We need a door for the memory card opening in a small drone's belly. The owner opens it with a fingernail, and it must not get lost.

Datum: one corner of the opening, x across, y along, z up from the belly's outside. The opening spans x 0 to 16.2 and y 0 to 17, through a floor 2.3 thick. Two ledges inside overhang it by 0.7 at x 0 and x 16.2, from y 1.7 to 15.3, undersides at z 2.3. Two pegs, 1.4 across, stand inside at x 5.6 and 10.6, y -2.1; a circuit board lies over them at z 5.8. The card socket's underside is at z 3.9. A finger notch 3.5 deep opens into the x 0 edge from y 4.5 to 14.5.

The belly has flutes along y, 3.4 wide and 1.4 deep, centred at x 1.75 and every 5.1 after that. They should run on across the door. 50,000 a year.

The door has to bend, snap and stay attached, so I mould it in one piece from TPE, and the material itself is the hinge.

The plate is 16.0 x 13.9 mm, with 0.1 mm clear at three edges. At the fourth I leave 3.0 mm, where the strap bends down through the opening. The strap is 0.7 mm thick and 11 mm wide, with two 1.5 mm holes over the pegs; the board above keeps it on them.

The wide gap lets the door open fully. With only 0.7 mm there, the plate's 2.3 mm thick edge meets the edge of the opening at about 15 degrees, and from there the strap has to stretch. To hang straight down, the door needs 2.3 mm of free strap to pass the floor and 0.55 mm for the bend, 2.85 mm in all. The price is a hole of 2.6 x 3.0 mm in the belly on either side of the strap.

The plate is as thick as the floor, 2.3 mm, so it lies flush and stops against the two ledges. The belly's flutes run across it and leave 0.9 mm. Along the edge opposite the strap, a sloped lip reaches 0.6 mm behind the floor and holds the door shut. A tab 8 mm wide and 1.1 mm thick reaches 2.7 mm into the notch for the fingernail.

CAD program (build123d, mm):

```python
"""Card door. The brief's datum, the opening's corner at the belly's outside, lies at (-19.6, 4.5, 3) here; the axes run the same way."""

import math
from build123d import *

WALL = 1.1
SKIN = 0.9  # the hull's sides, roof and belly: thin, for a take-off mass under 250 g
DRAFT = 0.8
BELLY_Z = 3
WAIST, TAIL_Y, TAIL_R = 24.3, 66.8, 20
FLUTE_COUNT, FLUTE_PITCH, FLUTE_W, FLUTE_DEEP, FLUTE_Y0, FLUTE_MARGIN = 8, 5.1, 3.4, 1.4, -0.7, 3
FLOOR_Z, FLUTE_VENT = BELLY_Z + FLUTE_DEEP + SKIN, 3.5
DOOR_X0 = -19.6
DOOR_X1 = -3.4
DOOR_Y0 = 4.5
DOOR_Y1 = 21.5
NOTCH_Y0 = 9
NOTCH_Y1 = 19
DOOR_LIP = 0.6
STRAP_T = 0.7
PEG_D = 1.4
DOOR_PEGS = [(-14, 2.4), (-9, 2.4)]


def rect(x0, x1, y0, y1, radius=0):
    return [(x0, y0, radius), (x1, y0, radius), (x1, y1, radius), (x0, y1, radius)]


def outline(corners):
    clockwise = sum(a[0] * b[1] - a[1] * b[0] for a, b in zip(corners, [*corners[1:], corners[0]])) < 0
    face = Face(Wire.make_polygon([c[:2] for c in corners[::-1 if clockwise else 1]]))
    for x, y, *radius in corners:
        if radius and radius[0]:
            face = face.fillet_2d(radius[0], [face.vertices().sort_by_distance((x, y, 0))[0]])
    return face


def laid(solid, start, end, along):
    """A solid that stands on z = 0, laid from start toward end along an axis. Across x it reads (y, z), across y (x, z)."""
    plane, way = {"x": (Plane.YZ, 1), "y": (Plane.XZ, -1), "z": (Plane.XY, 1)}[along]
    return (solid if (end - start) * way > 0 else solid.mirror(Plane.XY)).moved(Location(plane.offset(start * way)))


def prism(shape, start, end, draft=DRAFT, along="z"):
    """An outline drawn out from start, narrowing toward end."""
    face = shape if isinstance(shape, Face) else outline(shape)
    face, way = face if face.normal_at().Z > 0 else -face, Vector(0, 0, abs(end - start))
    return laid(Solid.extrude_taper(face, way, draft) if draft else Solid.extrude(face, way), start, end, along)


def flutes(vents=False):
    """The belly's flutes, or the vents through the floor at their rear ends."""
    shapes = []
    for k in range(FLUTE_COUNT):
        x = (k - (FLUTE_COUNT - 1) / 2) * FLUTE_PITCH
        left, right = ((edge, TAIL_Y - TAIL_R + math.sqrt((TAIL_R - FLUTE_MARGIN) ** 2 - max(abs(edge) - WAIST + TAIL_R, 0) ** 2), 0.8) for edge in (x - FLUTE_W / 2, x + FLUTE_W / 2))
        start = min(left[1], right[1]) - FLUTE_VENT if vents else FLUTE_Y0
        shapes.append(prism([(left[0], start, 0.8), (right[0], start, 0.8), right, left], BELLY_Z - 1, FLOOR_Z + 0.01 if vents else BELLY_Z + FLUTE_DEEP, 0))
    return shapes


# The gap of 3 at the strap lets it pass the floor and bend, so that the door hangs straight down
x0, x1, y0, y1 = DOOR_X0 + 0.1, DOOR_X1 - 0.1, DOOR_Y0 + 3, DOOR_Y1 - 0.1
(first, peg_y), (last, _) = DOOR_PEGS
with BuildPart() as door:
    with BuildSketch(Plane.XY.offset(BELLY_Z)):
        add(outline(rect(x0, x1, y0, y1)))
    extrude(amount=FLOOR_Z - BELLY_Z)
    add(flutes(), mode=Mode.SUBTRACT)
    with BuildSketch(Plane.XY.offset(FLOOR_Z)):  # tab for a fingernail, in the notch
        add(outline(rect(x0 - 2.8, x0 + 1.2, NOTCH_Y0 + 1, NOTCH_Y1 - 1, 1)))
    extrude(amount=-WALL)
    with BuildSketch(Plane.XY.offset(FLOOR_Z)):  # strap on which it swings and hangs
        add(outline(rect(first - 3, last + 3, peg_y - 1.8, y0 + 1, 0.5)))
        with Locations(*DOOR_PEGS):
            Circle(PEG_D / 2 + 0.05, mode=Mode.SUBTRACT)
    extrude(amount=STRAP_T)
    # Lip that catches behind the belly all along the rear edge
    lip = [(y1 - 1.2, FLOOR_Z), (DOOR_Y1 + DOOR_LIP, FLOOR_Z), (DOOR_Y1 + DOOR_LIP, FLOOR_Z + 0.3), (y1 - 0.2, FLOOR_Z + 1.1), (y1 - 1.2, FLOOR_Z + 1.1)]
    add(prism(lip, x0 + 0.4, x1 - 0.4, 0, "x"))

result = door.part
```
